On the side of our wallpaper machine there is a gap between a fixed gear cover and the hatch through which rolls are loaded. Fingers and dust must be kept out of it from the side.

Datum: x forward from the gear cover's front edge, y outward from the machine's side plate, z up from the cover's underside. The cover is a tray of 1.5 mm steel, open to the front, 237 high, with its outer face at y 26. The hatch fills x 8 to 127 and z 18 to 198, with its face also at y 26, and is pulled straight outward. A 3 mm switch lead runs up and out at x 42, y 11. Stay short of x 86, where the knife's pocket begins.

It carries no load beyond a knock, and is painted together with the gear cover. 60 a year.

The gear cover is already there to hold this piece, so it needs no fixings to the machine. It slips 14 mm inside the cover's open edge and is spot-welded there. For that its outer face lies at y 24.5, one sheet's thickness inside.

It is 1.5 mm DC01 like the cover, so the two weld and paint as one. The blank is bent twice into a shallow channel, 98 wide, whose flanges turn in toward the side plate, to within 1 mm of it at the top and 10 at the bottom.

The hatch's opening is cut 1 mm larger than the hatch and runs out at the front, which leaves a C-shaped frame ending at x 84. From x 35 forward the top flange is cut away, so that the switch lead can pass upward.

The model, in CadQuery:

```python
"""Hatch surround. It laps under the gear cover's edge, and frames the roll hatch.

Drawn in the machine's coordinates: the brief's datum lies at x 264, y -290, z 315, and outward is -y here.
"""

import cadquery as cq

NEAR, FAR = (-1, 1)
COVER_T = 1.5
WHEEL_OUT = 350
PLATE_T = 10
HEAD_Y = 280
HEAD_TOP = 550.5
HEAD_OUT = HEAD_Y + PLATE_T
HORN_X = (300, 362)
BOX_Z = (315, HEAD_TOP + COVER_T)
BOX_OUT = {NEAR: 316, FAR: 335}
SURROUND_X = (250, 348)
HOOD_END = 384
HATCH_X = (272, 391)
HATCH_Z = (333, 513)


def opening(x0, x1, z0, z1):
    """A cutter through the near side, drawn in x, z."""
    return (
        cq.Workplane("XZ", origin=(x0, 0, z0))
        .rect(x1 - x0, z1 - z0, centered=False)
        .extrude(WHEEL_OUT)
    )


out, low, high = BOX_OUT[NEAR] - COVER_T, BOX_Z[0] + COVER_T, BOX_Z[1] - COVER_T
bend = 2 * COVER_T  # outside radius; the inside radius is COVER_T

surround = (
    cq.Workplane("YZ", origin=(SURROUND_X[0], 0, 0))
    # outer face
    .moveTo(-(HEAD_OUT + 10), low)
    .lineTo(-out + bend, low)
    .tangentArcPoint((-out, low + bend), relative=False)
    .lineTo(-out, high - bend)
    .tangentArcPoint((-out + bend, high), relative=False)
    .lineTo(-(HEAD_OUT + 1), high)
    # inner face
    .lineTo(-(HEAD_OUT + 1), high - COVER_T)
    .lineTo(-out + bend, high - COVER_T)
    .tangentArcPoint((-out + COVER_T, high - bend), relative=False)
    .lineTo(-out + COVER_T, low + bend)
    .tangentArcPoint((-out + bend, low + COVER_T), relative=False)
    .lineTo(-(HEAD_OUT + 10), low + COVER_T)
    .close()
    .extrude(SURROUND_X[1] - SURROUND_X[0])
    .cut(opening(HORN_X[0] - 1, HOOD_END, high - 2 * COVER_T - 1, high))
    .cut(opening(HATCH_X[0] - 1, HOOD_END, HATCH_Z[0] - 1, HATCH_Z[1] + 1))
)

result = surround
```
